Culture vessels are inoculated with a syringe through a rubber disc. This fitting holds that disc above the vessel's lid. Heights are from the lid's top face.

- Lid: 18 mm thick, port M12 × 1 tapped 13 mm deep, flat floor 16 mm down, 6.3 mm hole through the floor.
- Seal to the lid: O-ring 5.5 × 2 mm on that floor, squeezed 15 to 25%.
- Top: a standard 9-425 vial neck, for an open-top screw cap 12 mm across and 7.5 mm high over a septum 1.3 mm thick. The cap is tightened by fingers to 0.15 N m.
- Between axes, the nearest fittings stand 22 mm away, 11 mm across and up to 22 mm high, and 23 mm away, up to 17 mm high. Slim tubes rise from both. A gas head, 16 mm across and 41 mm high, stands 25.5 mm away. The 8 mm hose from its swivel elbow runs 29 to 37 mm up, with its axis 6 mm beside this fitting's.
- 0.5 bar inside; steam at 121 °C; contact with inoculum.
- Yearly need: 200.

Fingers must reach the cap between taller neighbours, so the neck begins 16 mm above the lid. The cap's lower edge then lies about 17.5 mm up, over the 17 mm fitting, with 10 mm of air to the other. The gas hose, as it lies, crosses the cap 4 mm above it, and bars fingers, syringe and the cap's way off. Its elbow must first be swivelled until the mouth points up, which leaves 7 mm beside the cap.

I turn it from 14 mm hexagon bar in 316L, and 6 mm of the hexagon stays for a spanner. The hexagon seats on the lid, which sets the seal: the nose under the thread stops 1.6 mm above the port's floor and squeezes the 2 mm cord 20%. A coned 6 mm spigot carries the O-ring in and centres it.

The neck is 9.2 mm across with a 1.5 mm pitch, as 9-425 asks, and has a relief 7.2 mm across below the thread. A straight 4 mm bore guides the needle and leaves 1.6 mm of wall at that relief.

CAD program (build123d, mm):

```python
"""Septum port."""

from collections import namedtuple
from build123d import *

LID_T = 18
SQUEEZED, PORT_LEAD = 0.8, (0.5, 1.4)  # the O-ring lies on the port's floor
Port = namedtuple("Port", "d pitch core tube hole cord relief length depth tap", defaults=(16, 13))
M12 = Port(12, 1, 11, 6, 6.3, 2, 2, 10)
Gland = namedtuple("Gland", "port af hex_h collar_d height")
SEPTUM_PORT = Gland(M12, 14, 6, 10, 16)
PASSAGE_D = 4
NECK_D = 9.2
NECK_L = 7
NECK_RELIEF = (7.2, 1.5)


def half(*points):
    """Half section of a round piece, as (radius, height)."""
    with BuildSketch(Plane.XZ) as section:
        with BuildLine():
            Polyline(*points, close=True)
        make_face()
    return section.sketch


def solid(*profile):
    """Half section inside a profile that runs from one end to the other."""
    return half((0, profile[0][1]), *profile, (0, profile[-1][1]))


def hexagon(af, z=0):
    with BuildSketch(Plane.XY.offset(z)) as section:
        RegularPolygon(af / 2, 6, major_radius=False)
    return section.sketch


def root(port):
    return port.d / 2 - 0.65 * port.pitch - 0.05


def nose(port):
    return SQUEEZED * port.cord - port.depth


def foot(port, spigot=True):
    """Profile of what screws into a port: a coned spigot that carries the O-ring, a nose that squeezes it, the thread and its relief."""
    r, stem = root(port), port.tube / 2
    tip = [(stem - PORT_LEAD[0], -LID_T), (stem, PORT_LEAD[1] - LID_T), (stem, nose(port))] if spigot else []
    return [*tip, (r, nose(port)), (r, -port.length), (port.d / 2, port.d / 2 - r - port.length), (port.d / 2, -port.relief), (r, -port.relief), (r, 0)]


def crown(fitting):
    """Profile above the plate of a fitting turned from hexagon bar."""
    corner, collar = 0.58 * fitting.af, fitting.collar_d / 2
    return [(corner, 0), (corner, fitting.hex_h - 0.7), (fitting.af / 2, fitting.hex_h), (collar, fitting.hex_h), (collar, fitting.height - 0.5), (collar - 0.5, fitting.height)]


NECK_TOP = SEPTUM_PORT.height + NECK_L
NECK = [(NECK_RELIEF[0] / 2, SEPTUM_PORT.height), (NECK_RELIEF[0] / 2, SEPTUM_PORT.height + NECK_RELIEF[1]), (NECK_D / 2, SEPTUM_PORT.height + NECK_RELIEF[1]),
        (NECK_D / 2, NECK_TOP - 0.6), (NECK_D / 2 - 0.6, NECK_TOP)]
fitting = SEPTUM_PORT
profile = foot(M12) + crown(SEPTUM_PORT) + NECK
bore = PASSAGE_D

with BuildPart() as part:
    revolve(solid(*profile))
    with BuildSketch():
        Circle(fitting.af)
        add(hexagon(fitting.af), mode=Mode.SUBTRACT)
    extrude(amount=fitting.hex_h, mode=Mode.SUBTRACT)
    if bore:
        Hole(bore / 2)

result = part.part
```
